- Two of these carry a small two-stroke engine with its generator across an aircraft's hull; 24 a year.
- Datum: x from the hull's centre, z from the bearer's upper face.
- Above: two rubber mounts, 20 mm across, at x ±52, each with an M6 stud 12 mm long.
- At each end: a nylon ledge that reaches inward to x ±105, with an M4 insert at x ±111. The ledges' height can be set to suit. The hull's walls and hoops are at least 120 mm from the centre.
- Below: the lagged muffler's top is at z -14, in the middle.
- Load: the engine set weighs 4.3 kg, of which the front bearer takes 3.6 kg, at 4 g on landing.
- Fuel, heat and salt spray. It must come out with the engine.

The muffler leaves 14 mm of height, so the bearer has to be a low, straight beam. A 10 mm square bar of 6061-T6 leaves 4 mm over the lagging. It is sawn to 236 mm, drilled in a jig and anodised.

The front one is the worse case: 3.6 kg at 4 g is 141 N, or 70 N on each mount. From the ledge screw to the mount is 59 mm, so the moment is 4.2 N m. At the M6 thread only 4 mm of the width is left, which gives 4,200 / 67 = 63 MPa against a yield of 240.

The threads go right through, and the studs stand out 2 mm below, well outside the muffler. The 4.5 mm end holes let M4 screws pass down into the ledges, so engine and bearers lift out together. The price of the narrow bar is that each 20 mm mount overhangs it by 5 mm on both sides.

The model, in FreeCAD:

```python
"""Engine bearer. It lies across the hull, on a ledge at each end."""

import FreeCAD as App
import Part
from FreeCAD import Vector

CLEAR = {3: 3.4, 4: 4.5, 5: 5.5, 6: 6.6, 8: 9}
BEARER_X = 52
BEARER_W = 10
BEARER_END = 118
BEARER_SCREW_X = 111


def post(d, x, y, z0, z1):
    return Part.makeCylinder(d / 2, z1 - z0, Vector(x, y, z0))


bearer = Part.makeBox(2 * BEARER_END, BEARER_W, BEARER_W, Vector(-BEARER_END, -BEARER_W / 2, -BEARER_W))
for d, x in ((6, BEARER_X), (CLEAR[4], BEARER_SCREW_X)):
    for side in (1, -1):
        bearer = bearer.cut(post(d, side * x, 0, -BEARER_W, 0))

result = bearer
Part.show(result)
```
